A serving robot's battery, 210 × 80 × 150 mm and 3.4 kg, stands upright through an opening in the chassis plate, and this part carries it from below and shields it from the floor. Take the plate's underside below the pack's middle as datum, with x across and y rearward: the pack's base lies 37 mm down, four M4 threads in the plate are at x ±127.5 and y −24 and +6, and two 5 mm motor leads come through at x ±95, y −62, and turn forward and outward 24 mm down. Bumps load it with 100 N, nothing may hang lower than 45 mm, the pack must leave downward in the workshop, and 2,000 are needed a year.

The pack needs a floor under all of it and a way out downward, so the part is a pan that hangs from the plate on two end walls with outward flanges. Four screws from below release it.

It is laser-cut from 2 mm steel, folded and zinc-plated. As a beam 229 mm long between the walls, and only 76 mm wide, the floor sees 100 N × 229 / 8 = 2.9 N m, about 56 MPa.

The floor reaches forward past the pack, so that it also covers the places where the motor leads come down. Lips in front and behind stiffen it and end 4 mm below the plate. The front lip is only 160 mm wide, which lets the leads pass beside it. Walls and lips do not meet at the corners, so nothing needs welding. The underside lies 39 mm below the plate.

CAD program (build123d, mm):

```python
"""Battery tray. A pan under the whole pack: it hangs by its end walls, and has a lip in front and behind.

z = 0 is the ground; the plate's underside below the pack's middle is at x = 0, y = 64, z = 70.
"""

from build123d import *

def both(points):
    """The points and their mirror images across x = 0."""
    return [(side * p[0], *p[1:]) for p in points for side in (1, -1)]


CLEAR = {2.5: 2.9, 3: 3.4, 4: 4.5, 5: 5.5, 6: 6.6, 8: 8.4, 10: 10.5}
CHASSIS_Z = 70
BATTERY, BATTERY_Y, TRAY_Z, SHEET_T = (210, 80, 150), 64, 31, 2
TRAY_HALF = BATTERY[0] / 2 + 9.5
TRAY_FROM = -10
TRAY_TO = BATTERY_Y + BATTERY[1] / 2 + 4
TRAY_WALL_YS, TRAY_LIP_TOP, TRAY_LIP_HALVES = (24, 100), CHASSIS_Z - 4, (80, 109)  # the motors' leads pass beside the front lip
TRAY_HOLES = both([(TRAY_HALF + 13, y) for y in (40, 70)])
Y = Vector(0, 1, 0)


def block(x0, x1, y0, y1, z0, z1):
    return Solid.make_box(abs(x1 - x0), abs(y1 - y0), abs(z1 - z0), Plane((min(x0, x1), min(y0, y1), min(z0, z1))))


def mirrored(half):
    """The points of a symmetrical line, from its half on +x."""
    return [*half, *[(-x, y) for x, y in half[::-1]]]


def sheet_profile(points, t, radius):
    """The section of a bent strip along its middle line; radius is that inside the bends."""
    with BuildSketch() as section:
        with BuildLine():
            FilletPolyline(*points, radius=radius + t / 2)
        trace(line_width=t)
    return section.sketch.clean()


def round_holes(spots, d):
    with BuildSketch() as holes:
        with Locations(*spots):
            Circle(d / 2)
    return holes.sketch


TRAY_RIM, TRAY_FLOOR = CHASSIS_Z - SHEET_T / 2, TRAY_Z + SHEET_T / 2
TRAY_LINE = mirrored([(TRAY_HOLES[0][0] + 8, TRAY_RIM), (TRAY_HALF, TRAY_RIM), (TRAY_HALF, TRAY_FLOOR)])[::-1]
LIP_LINE = [(TRAY_FROM, TRAY_LIP_TOP), (TRAY_FROM, TRAY_FLOOR), (TRAY_TO, TRAY_FLOOR), (TRAY_TO, TRAY_LIP_TOP)]

bend, (start, end) = 1.5 * SHEET_T, TRAY_WALL_YS
lips = [[*LIP_LINE[:2], (BATTERY_Y, TRAY_FLOOR)], [(BATTERY_Y, TRAY_FLOOR), *LIP_LINE[2:]]]
with BuildPart() as tray:
    add(block(bend - TRAY_HALF, TRAY_HALF - bend, TRAY_FROM + bend, TRAY_TO - bend, TRAY_Z, TRAY_Z + SHEET_T))
    extrude(Plane.XZ.offset(-start) * sheet_profile(TRAY_LINE, SHEET_T, SHEET_T), amount=end - start, dir=Y)
    for line, half in zip(lips, TRAY_LIP_HALVES):
        extrude(Plane.YZ * sheet_profile(line, SHEET_T, SHEET_T), amount=half, both=True)
    extrude(round_holes(TRAY_HOLES, CLEAR[4]), amount=CHASSIS_Z, mode=Mode.SUBTRACT)

result = tray.part
```
